- Joins a carriage on a horizontal beam to a plate that carries a vertical axis.
- Datum: the carriage's middle; positions are (along the beam, up) in mm.
- Carriage: M6 threads at (±40, ±47); two 6 mm pins at (21, ±47), standing 8 high.
- The other plate lies flat against this part's front. It has M6 threads at (±50, ±100) and holes for 4 mm pins at (−20, −20) and (20, 20), 6.5 deep.
- The beam behind is 120 high, centred on the datum. The vertical axis must come off as a unit, by screws reached from behind.
- Cable chain brackets need M4 threads at (±12.5, ±100), (0, 85), (−30, 85), (0, 65) and (−30, 65).
- Load: 50 kg hanging in front, with up to 140 N·m of tilt.
- Metal dust. 100 a year.

Two screw patterns must be reached from opposite sides, and that sets the size. The corner screws come from behind, so they have to pass the 120 mm beam. At ±100 mm their heads stand 35 mm clear of it, and the plate becomes 220 mm high and 120 mm wide.

The carriage screws go in from the front, before the other plate covers them. Their heads are sunk 6.5 mm, 0.5 mm below the surface, so the faces meet flat. In 12 mm plate, 5.5 mm remains under each head. Tilting about the plate's lower edge loads each upper corner screw with 140 / 0.21 / 2 = 330 N.

Holes for the carriage's 6 mm pins are 0.03 mm over size and slip on. The 4 mm holes are 0.02 mm under size and keep their pins, which return the vertical axis to the same place after removal.

All holes start from one face, so 6061-T6 plate is milled in one set-up.

The model, in build123d:

```python
"""Beam adapter. x runs along the beam, y up, and z to the front from 0 on the beam's carriage."""

from build123d import *

CLEARANCE = {3: 3.4, 4: 4.5, 5: 5.5, 6: 6.6}
COUNTERBORE = {3: 6.5, 4: 8, 5: 9.5, 6: 11}
REAM_STOCK, REAM_RUN_OUT = 0.2, 1
WIDTH = 120
DOWEL = 4
DOWEL_L = 12
DOWEL_GRIP = 0.02  # the hole that keeps a dowel is reamed this much under
DOWEL_SLIP = 0.03  # and the hole that slips over it this much over
LOAD_Y = 47
LOAD_BOLTS = [(x, y) for x in (-40, 40) for y in (-LOAD_Y, LOAD_Y)]
LOAD_DOWELS = [(21, -LOAD_Y), (21, LOAD_Y)]
LOAD_DOWEL = 6
STOCK_T = 12
SINK_M6 = 6.5
ADAPTER_H = 220
ADAPTER_BOLTS = [(x, y) for x in (-50, 50) for y in (-100, 100)]
ADAPTER_DOWELS = [(-20, -20), (20, 20)]
ADAPTER_HOLES = [(-12.5, 100), (12.5, 100), (-12.5, -100), (12.5, -100), (0, 85), (-30, 85), (0, 65), (-30, 65)]  # M4, for drag chain brackets
LOW = (Align.CENTER, Align.CENTER, Align.MIN)
HIGH = (Align.CENTER, Align.CENTER, Align.MAX)


def drilled(d, depth):
    Cylinder(d / 2, depth, align=HIGH, mode=Mode.SUBTRACT)


def reamed(d, depth):
    drilled(d, depth)
    drilled(round(d - REAM_STOCK, 1), depth + REAM_RUN_OUT)


def counterbored(size, through, sink):
    drilled(CLEARANCE[size], through)
    drilled(COUNTERBORE[size], sink)


def on_top(z, points):
    return Locations(*[(x, y, z) for x, y in points])


with BuildPart() as plate:
    Box(WIDTH, ADAPTER_H, STOCK_T, align=LOW)
    with on_top(STOCK_T, LOAD_BOLTS):
        counterbored(6, STOCK_T, SINK_M6)
    with on_top(STOCK_T, ADAPTER_BOLTS):
        drilled(CLEARANCE[6], STOCK_T)
    with on_top(STOCK_T, LOAD_DOWELS):
        drilled(LOAD_DOWEL + DOWEL_SLIP, STOCK_T)
    with on_top(STOCK_T, ADAPTER_DOWELS):
        reamed(DOWEL - DOWEL_GRIP, DOWEL_L / 2)
    with on_top(STOCK_T, ADAPTER_HOLES):
        drilled(4, STOCK_T)

result = plate.part
```
